An orbiting scroll shakes its pump unless a weight on the crankshaft balances it. Distances along the shaft are in mm behind the housing's front.

The orbiting parts weigh 3.1 kg, circle at a radius of 6.5 and are centred at 14. A small weight of 5.7 kg mm sits on the crank pin's side at 261. Your part goes opposite the pin and must balance both, in force and in moment, at 1,800 rpm.

It slides from the front onto a 34 mm seat, from 54 to a collar at 95. The key there is 10 wide, faces away from the pin and stands 3 proud. A fixed plate begins at 96. A spacing ring, 27 across and centred on the pin, is clamped against the seat's front end and sets the gap between the scrolls. In front, the scroll's hub, 72 across and centred on the pin, reaches back to 52. A bellows surrounds everything: stay within 50 of the axis, and behind 20. Room air fills it. Volume: 400 a year.

Balance of force asks for 3.1 × 6.5 + 5.7 = 26 kg mm. Balance of moment puts its centre at (20.2 × 14 + 5.7 × 261) / 26 = 68 mm behind the housing's face.

The main body is a half disc of 48 mm radius and 40.5 mm length round a 50 mm hub. It gives 2/3 × (48³ - 25³) × 40.5 × 7.85e-6 = 20.1 kg mm, too little and too far back. A rim 10 mm thick therefore reaches 19.5 mm further forward, over the scroll's hub, and adds 5.7 kg mm. It clears the hub by 2.5 mm at the closest point.

The body stops 0.5 mm short of its seat's front end, which leaves a gap to the spacing ring. On the pin's side that ring reaches 6.5 + 13.5 = 20 mm from the axis, 3 mm past the edge of the bore, so a body made as long as the seat would, if slightly too long, lift it off the shaft and tilt it. The body's length is 40.5 ± 0.1 mm. General tolerances let the 41 mm seat come out 0.3 mm short, and 40.7 - 40.6 still leaves 0.1 mm. The gap costs 0.1 kg mm.

Steel is needed for its density: the same shape in aluminium would give only 9 kg mm. Nothing here calls for strength, so plain S235 is milled and bored, its keyway broached, and then blackened against rust.

The keyway lies on the heavy side. An M6 set screw keeps the weight from sliding along the shaft; it sits on the light side, where it has only 8 mm of wall to pass.

The part in CadQuery (millimetres):

```python
"""Counterweight.

z = 0 is its back face, 95 behind the housing's front, and z runs forward; the crank pin is on the +y side.
WEIGHT_Z counts forward from the housing's front, so it is negative.
"""

import cadquery as cq

WEIGHT_Z = (-95, -54)
WEIGHT_SEAT = 34
WEIGHT_RIM_T, WEIGHT_RIM_L = 10, 19.5  # the counterweight's rim reaches over the orbiting scroll's hub
RING_GAP = 0.5  # the body stops short of its seat's front end, clear of the spacing ring

KEY = (10, 8, 32, 5)
WEIGHT_HUB_WALL, SET_SCREW_AT = 8, 5
seat_d = WEIGHT_SEAT
radius = 48
length = WEIGHT_Z[1] - WEIGHT_Z[0] - RING_GAP
rim = WEIGHT_RIM_L

width, height, _, depth = KEY
key_depth = seat_d / 2 + 0.3 + height - depth

hub = cq.Workplane("XY").circle(seat_d / 2 + WEIGHT_HUB_WALL).extrude(length + rim)
weight = (
    cq.Workplane("XY")
    .moveTo(-radius, 0)
    .threePointArc((0, -radius), (radius, 0))
    .close()
    .extrude(length + rim)
    .union(hub)
    .edges("|Z")
    .filter(lambda e: abs(e.Center().x) < radius - 1)
    .fillet(10)
)

rim_bore = cq.Workplane("XY", origin=(0, 0, length)).circle(radius - WEIGHT_RIM_T).extrude(rim)
seat = cq.Workplane("XY").circle(seat_d / 2).extrude(length)
keyway = (
    cq.Workplane("XY")
    .center(0, -key_depth / 2)
    .rect(width, key_depth)
    .extrude(length)
)
set_screw = cq.Workplane("ZX").center(SET_SCREW_AT, 0).circle(6 / 2).extrude(radius)

result = weight.cut(rim_bore).cut(seat).cut(keyway).cut(set_screw)
```
